- Takes a servo motor's torque into a cycloidal reducer.
- Datum: the motor's mounting face, measured along its shaft.
- Motor shaft: 19 mm, 35 long, 5 mm key from 10 to 24 that stands 11.2 mm from the axis, M5 thread in its end.
- It drives two gears at once, on opposite sides: 35 teeth, module 1, 20°, profile shift -0.3, axes 24.5 mm off, faces from 72 to 80. Ratio 2.5.
- From 25 to 88 it turns inside a 34 mm bore.
- Peak torque 10.2 N m, speed up to 4,000 rpm, in grease.
- It must come off again when a motor is changed.
- 3,000 a year.

A ratio of 2.5 to 35 teeth means 14 teeth here. That few would be undercut, so the profile is shifted by +0.3, which matches the -0.3 of the gears. The teeth run from 70 to 81 and cover the gears' faces at both ends.

Each gear takes half of 10.2/0.007 = 1,460 N, on an 8 mm face. That calls for hard teeth, so the blank is turned from 16MnCr5, hobbed and case-hardened. Behind the teeth the neck is 11.8 mm, just below their 12.1 mm root, so that the hob can run out. With its 5.5 mm bore it is the weakest section, at 33 MPa in torsion.

The hub is 30 mm across, 2 mm clear of the bore all round. Its 19 mm seat is ground. The key carries the torque, and a long M5 through the pinion holds it on the shaft and lets it be taken off.

The model, in CadQuery:

```python
"""Input pinion. The motor's mounting face is z = 0 and its shaft points to -z, so distances along the shaft are negative here."""

import math
import cadquery as cq

MOTOR_SHAFT, MOTOR_SHAFT_LENGTH, MOTOR_KEY = 19, 35, 5
MODULE, BACKLASH = 1, 0.06
PINION_TEETH = 14
PINION_SHIFT = 0.3
PINION_FACE = (-81, -70)
PINION_OUTSIDE = [(15.6, -81), (16.6, -80.5), (16.6, -70), (11.8, -70), (11.8, -56), (16.6, -56), (16.6, -48), (30, -41), (30, -10.5), (29, -10)]
PINION_INSIDE = [(5.5, -81), (5.5, -MOTOR_SHAFT_LENGTH), (MOTOR_SHAFT, -MOTOR_SHAFT_LENGTH), (MOTOR_SHAFT, -10.5), (20, -10)]
KEYWAY_START, KEYWAY_END = 5, 13.2
KEYWAY_LEVEL, KEYWAY_TOP = -24.5, -10
KEYWAY_RADIUS = 2


def turned(profile):
    """A profile of (diameter, height) revolved about the z axis."""
    return (
        cq.Workplane("XZ")
        .polyline([(d / 2, z) for d, z in profile])
        .close()
        .revolve(360, (0, 0), (0, 1))
    )


def gear_flank(teeth, shift=0):
    """Points (radius, half angle of the tooth) up a 20 degree involute flank."""
    pitch, pressure = MODULE * teeth / 2, math.radians(20)
    base, root, tip = pitch * math.cos(pressure), pitch + MODULE * (shift - 1.25), pitch + MODULE * (shift + 1)
    half = (math.pi / 2 + 2 * shift * math.tan(pressure) - BACKLASH / MODULE) / teeth + math.tan(pressure) - pressure
    radii = [root + (tip - root) * k / 4 for k in range(5)]
    return [(r, half - math.tan(math.acos(min(base / r, 1))) + math.acos(min(base / r, 1))) for r in radii]


def gear_gap(teeth, start, end, shift=0):
    """One gap of a spur gear, centred on +x."""
    flank = [(r, math.pi / teeth - half) for r, half in gear_flank(teeth, shift)]
    left, right = [[(r * math.cos(a), hand * r * math.sin(a)) for r, a in flank] for hand in (1, -1)]
    return (
        cq.Workplane("XY", origin=(0, 0, start))
        .moveTo(*left[0])
        .spline(left[1:], includeCurrent=True)
        .lineTo(flank[-1][0] + 1, 0)
        .lineTo(*right[-1])
        .spline(right[-2::-1], includeCurrent=True)
        .close()
        .extrude(end - start)
    )


pinion = turned([*PINION_OUTSIDE, *PINION_INSIDE[::-1]])

keyway = (
    cq.Workplane("XY", origin=((KEYWAY_START + KEYWAY_END) / 2, 0, KEYWAY_LEVEL))
    .rect(KEYWAY_END - KEYWAY_START, MOTOR_KEY)
    .extrude(KEYWAY_TOP + 1 - KEYWAY_LEVEL)
    .edges("|Z")
    .fillet(KEYWAY_RADIUS)
)
pinion = pinion.cut(keyway)

# a tooth stands on +x
gap = gear_gap(PINION_TEETH, *PINION_FACE, PINION_SHIFT)
for k in range(PINION_TEETH):
    pinion = pinion.cut(gap.rotate((0, 0, 0), (0, 0, 1), 360 * (k + 0.5) / PINION_TEETH))

result = pinion
```
